Line and neutral each need a contact in the connector that plugs into a car: 16 A at 230 V, all night, 40,000 pieces a year. Each receives a 6 mm pin.

Let z = 0 be the connector nose's shoulder, positive toward the car. The contact is loaded from behind into a plastic bore, 9.4 mm wide at its end at z = 24.4 and 9.9 mm at z = 1.5. The bore starts in a floor at z = -2, flared there to 10.6 mm. A retainer closes in from behind as far as z = -4; between the two, 12 mm across is free. The retainer's 4.5 mm hole must slip over the contact after a 2.5 mm2 core is attached.

The earth contact's tip stands at z = 26 and must make first; signal tips, at 22, make last. Water must not pass along the bore. Mating all contacts may take 100 N.

The contact must spring and conduct, so it is phosphor bronze, turned from bar and silver plated. Its tip stands at z = 24, between earth and signals.

Two crossing slits, 17.5 mm deep, make four fingers. The bore is 5.7 mm at the tip, so a 6 mm pin spreads each finger by 0.15 mm. Behind the first 2.5 mm it opens to 6.3 mm and the pin runs free. I estimate 8 N a finger, to be tested.

An 11.5 mm collar fills the 2 mm between floor and retainer and takes push and pull. Ahead of it, a 7.5 mm groove holds an O-ring of 1.5 mm cord in a 1.2 mm gap, a squeeze of 20%.

The 3.9 mm crimp barrel passes the retainer's hole. Its 2.3 mm bore leaves π/4 x (3.9² - 2.3²) = 7.8 mm2, or 2.1 A/mm2. The 0.8 mm wall needs a local anneal before crimping, a step still to be set up.

CAD program (CadQuery, mm):

```python
"""Power socket."""

from math import radians, tan
import cadquery as cq

NOSE_FLOOR = -2
POWER = dict(land=9.6, groove=7.5, cord=1.5, collar=11.5, barrel=3.9, wire=2.3,
             tip=24, bore=5.7, band=2.5, relief=6.3, fingers=8.2, slit=1, slit_l=17.5)
LEAD_IN = 0.6
SOCKET_FLOOR = 5
LAND_END = 5
SEAL_Z = 1.5
BARREL_END = -17
CRIMP_L = 7
FLANGE_T = 4


def turned(*points):
    """Revolves a profile of (diameter, z) about z."""
    return cq.Workplane("XZ").polyline([(d / 2, z) for d, z in points]).close().revolve(360, (0, 0, 0), (0, 1, 0))


def socket_profile(size):
    """Outside of a socket contact as (diameter, z), from its mouth to its crimp barrel."""
    half = size["cord"] * 2 / 3
    return [(size["fingers"] - 0.4, size["tip"]), (size["fingers"], size["tip"] - 0.2), (size["fingers"], LAND_END + 1), (size["land"], LAND_END),
            (size["land"], SEAL_Z + half), (size["groove"], SEAL_Z + half), (size["groove"], SEAL_Z - half), (size["land"], SEAL_Z - half),
            (size["land"], NOSE_FLOOR), (size["collar"], NOSE_FLOOR), (size["collar"], -FLANGE_T), (size["barrel"], -FLANGE_T), (size["barrel"], BARREL_END)]


size = POWER

tip = size["tip"]
contact = turned((0, tip), *socket_profile(size), (0, BARREL_END))

bore = turned(
    (0, tip),
    (size["bore"] + 2 * LEAD_IN * tan(radians(30)), tip),
    (size["bore"], tip - LEAD_IN),  # reamed under the car's pin, so the finger tips press
    (size["bore"], tip - size["band"]),
    (size["relief"], tip - size["band"]),  # behind them the pin runs free
    (size["relief"], SOCKET_FLOOR),
    (0, SOCKET_FLOOR),
)
wire = cq.Workplane("XY", origin=(0, 0, BARREL_END)).circle(size["wire"] / 2).extrude(CRIMP_L)
contact = contact.cut(bore).cut(wire)

slit = cq.Workplane("XY", origin=(0, 0, tip)).box(size["collar"], size["slit"], 2 * size["slit_l"])
for turn in (0, 90):
    contact = contact.cut(slit.rotate((0, 0, 0), (0, 0, 1), turn))

result = contact
```
